Operators work a pallet truck from a screen and three controls on its mast, and this part is the housing's front, top and bottom. Measure from the mast's axis at the housing's mid-height: x rearwards, y across, z up. The display's body is 224 x 142 mm, 34 deep, centred at y 20, with M4 studs 90 mm to each side and 79 mm above and below its middle; its bezel is 252 x 170. The controls need 22.3 mm holes and 45 mm of depth, and their heads are up to 40 mm across. A beacon with a 22 mm thread and two antennas with 6.35 mm threads stand on top. The back cover has M3 threads at x -72, y ±100, top and bottom. The mast's surface is at x -38. The face may be shoved with 300 N. Yearly need: 150.

Front, top and bottom can be one sheet with two bends, so I laser-cut 2 mm DC01 and fold it into a U, 330 mm wide and 208 high. The bends stiffen the face where people push it. The shove leaves through the four M3 screws in shear, 75 N each if it lands in the middle. On the top control, at y -130 and z 47, it puts 206 N on the nearest screw. That is 41 MPa on its 5.03 mm², which is little for steel.

The controls set the depth. The sides of the U are 74 mm deep, which holds their 45 mm and leaves room for leads, and ends 10 mm short of the mast.

The display sits off-centre in a 225 x 143 mm window. That frees a strip for the three controls at y -130, 50 mm apart, with 4 mm between bezel and heads. The beacon's hole is in the middle of the top, and the antennas' 6.5 mm holes are at y ±151, near the two ends.

CAD program (CadQuery, mm):

```python
"""Screen box."""

import cadquery as cq

SIDES = (-1, 1)  # -1 is the side with the three controls
CLEAR = {3: 3.4, 4: 4.5, 5: 5.5, 6: 6.6, 8: 9, 10: 11, 12: 13.5}  # ISO 273, medium
PANEL_HOLE = 22.3
BOX_X, BOX_HALF, BOX_Z, BOX_T, BOX_SCREW = (-122, -48), 165, (1449, 1657), 2, (-72, 100)
DISPLAY_AT = (20, 1553)
DISPLAY = (220, 136)
DISPLAY_BODY = (224, 142)
BUTTON_Y, BUTTON_Z, ANTENNA_AT, BEACON_X = -130, (1600, 1550, 1500), (-81, 151), -86


def corners(dx, dy, x=0, y=0):
    return [(x + a * dx, y + b * dy) for a in SIDES for b in SIDES]


BOX_MID = sum(BOX_Z) / 2
BOX_H = (BOX_Z[1] - BOX_Z[0]) / 2
BOX_SCREWS = [(BOX_SCREW[0], s * BOX_SCREW[1]) for s in SIDES]
BUTTONS = [(BUTTON_Y, z - BOX_MID) for z in BUTTON_Z]
ANTENNAS = [(ANTENNA_AT[0], s * ANTENNA_AT[1]) for s in SIDES]
DISPLAY_PLACE = (DISPLAY_AT[0], DISPLAY_AT[1] - BOX_MID)
DISPLAY_STUDS = corners(DISPLAY[0] / 2 - 20, DISPLAY_BODY[1] / 2 + 8, *DISPLAY_PLACE)

front = cq.Workplane("YZ", origin=(BOX_X[0], 0, 0))
top = cq.Workplane("XY", origin=(0, 0, BOX_H))

# bent sheet, open aft and at both ends
inner_x, inner_z = BOX_X[0] + BOX_T, BOX_H - BOX_T
part = (
    cq.Workplane("XZ")
    .polyline([
        (BOX_X[1], BOX_H), (BOX_X[0], BOX_H), (BOX_X[0], -BOX_H), (BOX_X[1], -BOX_H),
        (BOX_X[1], -inner_z), (inner_x, -inner_z), (inner_x, inner_z), (BOX_X[1], inner_z),
    ])
    .close()
    .extrude(BOX_HALF, both=True)
    .edges("|Y").filter(lambda e: abs(e.Center().x - inner_x) < 0.01).fillet(1)
    .edges("|Y").filter(lambda e: abs(e.Center().x - BOX_X[0]) < 0.01).fillet(1 + BOX_T)
)

# display opening and its studs
part = part.cut(
    front.center(*DISPLAY_PLACE)
    .rect(DISPLAY_BODY[0] + 1, DISPLAY_BODY[1] + 1)
    .extrude(BOX_T)
    .edges("|X").fillet(2)
)
part = part.cut(front.pushPoints(DISPLAY_STUDS).circle(CLEAR[4] / 2).extrude(BOX_T))

# buttons and beacon
part = part.cut(front.pushPoints(BUTTONS).circle(PANEL_HOLE / 2).extrude(BOX_T))
part = part.cut(top.pushPoints([(BEACON_X, 0)]).circle(PANEL_HOLE / 2).extrude(-BOX_T))

part = part.cut(top.pushPoints(ANTENNAS).circle(6.5 / 2).extrude(-BOX_T))  # SMA
part = part.cut(top.pushPoints(BOX_SCREWS).circle(CLEAR[3] / 2).extrude(-2 * BOX_H))

result = part
```
